A removable mower battery needs a lid that closes its case, carries its strap and keeps a 3 kg cell block from shifting when the pack is dropped or shaken in a van. With the datum at the middle of the case's top face, the case's rim is 202 × 106 mm and takes four 2.9 mm screws at (±97, ±20) and a bed of sealant against water; inside, the case is 170 × 90 mm, with corners of 19 mm radius at the front (-y) and 7 mm at the rear. The block, 154 × 71 mm, ends 17 mm below the datum, and a circuit board 130 × 70 mm lies on it, up to 8 mm high. The strap is screwed on at (±70, 0) and lifts 35 N; two latches press on the lid's short edges from above. Flames must not spread through it. A thousand a year.

Two jobs shape this part: a flat cover, and something that reaches past the circuit board to the cells. PC-ABS V0 resists flame, and moulding makes both in one piece.

The plate is 2.5 mm thick and covers the whole rim, so the latches press it onto the case's flange.

Twelve thin ribs hang 37 mm down between the block and the case's walls and reach 20 mm along the block's head, with 0.2 mm of play. They keep it from gaining speed before it meets a wall. The four at the short ends also reach about 5 mm over the block and hold it down at its corners, outside the circuit board. Their tips flare open to find the block during assembly.

The strap's screws enter 9 mm bosses under the plate. These give the threads more depth than 2.5 mm of plate would, and their holes stay closed below against water.

The part in build123d (millimetres):

```python
"""Pack lid, top up. The datum, the middle of the case's top face, lies at (0, 2, 350) here."""

import math
from build123d import *

DRAFT = 1.5
PILOT = 3.3  # cored holes for 4.2 thread-forming screws
SIDES = (1, -1)  # left, right
LEDGE = 335
WELL = (88, -46, 50)
WELL_FLOOR = 182
WELL_CORNERS = (22, 10)  # front and rear: the pack goes in one way round only
WELL_RIB_H = 2
PACK_Y, PACK_TOP, PACK_WALL = 2, 350, 2.5
PACK_SCREWS = [(s * 97, PACK_Y + t * 20) for s in SIDES for t in SIDES]
STRAP_SCREWS = [(s * 70, PACK_Y) for s in SIDES]
CELL_L = 65
CELL_PITCH = 19
CELL_ROWS = 7
CELL_COLUMNS = 8
HOLDER_HALF, HOLDER_T, CELLS_TOP = CELL_COLUMNS * CELL_PITCH / 2 + 1, 6, 11 + CELL_ROWS * CELL_PITCH
CELL_RIBS, CELL_RIB_T, CELL_RIB_REACH, CELL_RIB_LEAD = (-57, -19, 19, 57), 1.8, 20, (1, 2)  # ribs of case and lid, this far along the block's foot and head; their lead-in
CELL_PLAY, CELL_RIB_PLAY, CELL_LEDGE = 0.2, 0.1, 5.5  # round the block; between the lid's ribs and the case; how far its end ribs reach over the holders


def lean(height, angle=DRAFT):
    return height * math.tan(math.radians(angle))


def outline(corners, plane=Plane.XY, inset=0):
    """A closed wire through anticlockwise or clockwise corners (u, v, radius), moved inward by inset."""
    points = [Vector(c[0], c[1]) for c in corners]
    turn = math.copysign(1, sum(a.cross(b).Z for a, b in zip(points, points[1:] + points[:1])))
    marks = []
    for k, corner in enumerate(corners):
        a, b = (points[k] - points[k - 1]).normalized(), (points[(k + 1) % len(points)] - points[k]).normalized()
        bend = math.atan2(a.cross(b).Z, a.dot(b))
        halfway = Vector(-(a + b).Y, (a + b).X).normalized()
        tip = points[k] + halfway * (turn * inset / math.cos(bend / 2))
        radius = max(corner[2] - inset * turn * math.copysign(1, bend), 0.6) if len(corner) > 2 and corner[2] else 0
        run = radius * abs(math.tan(bend / 2))
        marks.append((tip - a * run, tip + halfway * math.copysign(radius / math.cos(bend / 2) - radius, bend), tip + b * run))
    edges = []
    for (start, middle, end), (onward, *_) in zip(marks, marks[1:] + marks[:1]):
        if (end - start).length > 1e-6:
            edges.append(Edge.make_three_point_arc(start, middle, end))
        if (onward - end).length > 1e-6:
            edges.append(Edge.make_line(end, onward))
    return plane * Wire(edges)


def oblong(u0, u1, v0, v1, radius=0):
    return [(u0, v0, radius), (u1, v0, radius), (u1, v1, radius), (u0, v1, radius)]


def stack(corners, levels, plane=Plane.XY):
    """A solid ruled through one outline at several (height, inset)."""
    return Solid.make_loft([outline(corners, plane.offset(height), inset) for height, inset in levels], ruled=True)


def drafted(corners, start, end, plane=Plane.XY, inset=0, angle=DRAFT):
    """The outline drawn from start to end, narrowing by the draft."""
    return stack(corners, [(start, inset), (end, inset + lean(abs(end - start), angle))], plane)


def turned(profile, at=(0, 0), plane=Plane.XY):
    """A solid of revolution from (radius, height) corners, with an edge radius where a third number is given."""
    return plane * Pos(*at) * Solid.revolve(Face(outline(profile, Plane.XZ)), 360, Axis.Z)


def post(d, start, end, at=(0, 0), plane=Plane.XY, angle=1):
    """A boss or a cored hole: d across at start, narrowing toward end."""
    return turned([(0, start), (d / 2, start), (d / 2 - lean(abs(end - start), angle), end), (0, end)], at, plane)


def rod(d, start, end, at=(0, 0), plane=Plane.XY):
    return post(d, start, end, at, plane, 0)


def pilot(mouth, floor, at, d=PILOT):
    """The cored hole of a thread-forming screw."""
    return post(d + 0.1, mouth, floor, at, angle=0.5)


WELL_PLAN = [(x, y, WELL_CORNERS[y == WELL[2]]) for x, y, _ in oblong(-WELL[0], WELL[0], WELL[1], WELL[2])]
PACK_FOOT = WELL_FLOOR + 2.5 + WELL_RIB_H
CELLS_FOOT = PACK_FOOT + PACK_WALL
PACK_RIM = oblong(-WELL[0] - 13, WELL[0] + 13, WELL[1] - 5, WELL[2] + 5, 8)


def pack_body(inset=0):
    return stack(WELL_PLAN, [(z, inset + 0.6 + lean(LEDGE - z, 1)) for z in (PACK_FOOT + inset, PACK_TOP + inset)])


def cell_ribs(root, seat, room, ledge=0):
    """Ribs that fill the room between the cells' holders and the case's walls. They stand on the floor or hang from the lid at root; the block ends at seat."""
    way, (flare, run), half = math.copysign(1, (PACK_FOOT + PACK_TOP) / 2 - seat), CELL_RIB_LEAD, CELL_RIB_T / 2
    tip, end, side = seat + way * CELL_RIB_REACH, HOLDER_HALF + CELL_PLAY, (CELL_L + HOLDER_T) / 2 + CELL_PLAY
    plans = [oblong(x - half, x + half, s * (side - flare), s * WELL[2]) for x in CELL_RIBS for s in SIDES]
    plans += [oblong(s * (end - flare - ledge), s * WELL[0], t * CELL_L / 2 - half, t * CELL_L / 2 + half) for s in SIDES for t in SIDES]
    pocket = stack(oblong(-end, end, -side, side), [(seat, 0), (tip - way * run, -lean(CELL_RIB_REACH - run, 0.55)), (tip, -flare)])
    if ledge:
        pocket += drafted(oblong(ledge - end, end - ledge, -side, side), seat, root, angle=0.55)
    return [Pos(0, PACK_Y) * (drafted(plan, root, tip, angle=0.55) - pocket) & room for plan in plans]


with BuildPart() as lid:
    add([drafted(PACK_RIM, PACK_TOP, PACK_TOP + PACK_WALL), *(post(9, PACK_TOP + 1, PACK_TOP - 10.5, at) for at in STRAP_SCREWS)])
    add(cell_ribs(PACK_TOP, CELLS_FOOT + CELLS_TOP + CELL_PLAY, pack_body(PACK_WALL + CELL_RIB_PLAY), CELL_LEDGE))
    add([*(pilot(PACK_TOP + PACK_WALL, PACK_TOP - 9, at) for at in STRAP_SCREWS), *(rod(3.2, PACK_TOP, PACK_TOP + PACK_WALL, at) for at in PACK_SCREWS)], mode=Mode.SUBTRACT)

result = lid.part
```
